Inside a robot's arm tube, a long shaft carries the wrist's bending drive from the rear to the front. A second shaft must run through it. Zero is the rear face of the rear bearing.

- Bearings: 17 × 35 × 10 mm, at 0 to 10 mm and 672 to 682 mm.
- Driven gear: 17 mm bore, 15 mm long, directly behind the rear bearing. Driving gear: 17 mm bore, 14 mm long, directly ahead of the front one. Both have 3 mm keyways.
- Inner shaft: 9.6 mm across, 10 mm in its bushes, turning at its own speed. It needs a plain bush, 12 mm outside and 10 mm long, at each end. It bows about 0.6 mm under load.
- Just behind the front bearing the passage is 25 mm wide.

Torque peaks at 8.3 N·m and reverses; speed stays near 200 rpm. Twist shows up as error at the tool. One per robot, 1,500 a year.

Twist sets the body's diameter. At 20 mm outside and 11.5 mm inside, 8.3 N·m over 700 mm turns it by 8,300 × 700/(80,000 × 14,000) = 0.005 rad, or 0.3°. It still passes the 25 mm opening with 2.5 mm all round.

The bore leaves 0.95 mm round the inner shaft, more than its 0.6 mm bow. Each end is opened to 12 mm for a bush.

Bought heat-treated 42CrMo4 tube saves most of the deep drilling. It is turned at both ends, and the journals are ground to 17.01 mm for bearings and gears. The steps up to 20 mm form shoulders at 10 and 672 mm, against which the bearings are pressed.

The key seats are 1.8 mm deep. Over each bush that leaves only 0.7 mm of wall at the middle of the seat. The torque is small, and a light press fit of the gears shares it, but this is the shaft's thinnest place.

The model, in CadQuery:

```python
"""Hollow shaft. z runs from rear to front; the brief's zero, the rear face of the rear bearing, lies at z = -71."""

import cadquery as cq

SEAT = 0.01
LEAD_IN = 0.5
KEY_DEPTH = {2: (1.2, 1), 3: (1.8, 1.4), 5: (3, 2.3)}  # DIN 6885: in the shaft, in the hub
SHAFT_BEARING_BORE, SHAFT_BEARING_WIDTH = 17, 10  # 6003
SHAFT_BUSH_OUTSIDE, SHAFT_BUSH_WIDTH = 12, 10  # ISO 3547
HUB_BACK = -71
BEND_WHEEL_START = -86
HOLLOW_SEAT = SHAFT_BEARING_BORE + SEAT
HOLLOW_END, HOLLOW_BORE = 625, 11.5
SHAFT_BUSHES = (BEND_WHEEL_START, HOLLOW_END - SHAFT_BUSH_WIDTH)
HOLLOW_KEYS = ((3, 8, -79), (3, 6, 621))  # width, length, middle; DIN 6885: A has round ends

start = BEND_WHEEL_START
seat, body = HOLLOW_SEAT / 2, 20 / 2
body_start, body_end = HUB_BACK + SHAFT_BEARING_WIDTH, 601
bush, bore = SHAFT_BUSH_OUTSIDE / 2, HOLLOW_BORE / 2
bore_start, bore_end = SHAFT_BUSHES[0] + SHAFT_BUSH_WIDTH, SHAFT_BUSHES[1]
bore_edge = 0.2

# Radius and z along turned steps, with a lead-in chamfer on each outer corner.
outside = [
    (seat - LEAD_IN, start),
    (seat, start + LEAD_IN),
    (seat, body_start),
    (body - LEAD_IN, body_start),
    (body, body_start + LEAD_IN),
    (body, body_end - LEAD_IN),
    (body - LEAD_IN, body_end),
    (seat, body_end),
    (seat, HOLLOW_END - LEAD_IN),
    (seat - LEAD_IN, HOLLOW_END),
]
inside = [
    (bush + LEAD_IN, start),
    (bush, start + LEAD_IN),
    (bush, bore_start),
    (bore + bore_edge, bore_start),
    (bore, bore_start + bore_edge),
    (bore, bore_end - bore_edge),
    (bore + bore_edge, bore_end),
    (bush, bore_end),
    (bush, HOLLOW_END - LEAD_IN),
    (bush + LEAD_IN, HOLLOW_END),
]

piece = (
    cq.Workplane("XZ")
    .polyline(outside + inside[::-1])
    .close()
    .revolve(360, (0, 0, 0), (0, 1, 0))
)

# key seats, cut from the +X side
for width, length, middle in HOLLOW_KEYS:
    key_seat = (
        cq.Workplane("YZ", origin=(SHAFT_BEARING_BORE / 2 + 0.1, 0, middle))
        .slot2D(length, width, 90)
        .extrude(-(KEY_DEPTH[width][0] + 0.1))
    )
    piece = piece.cut(key_seat)

result = piece
```
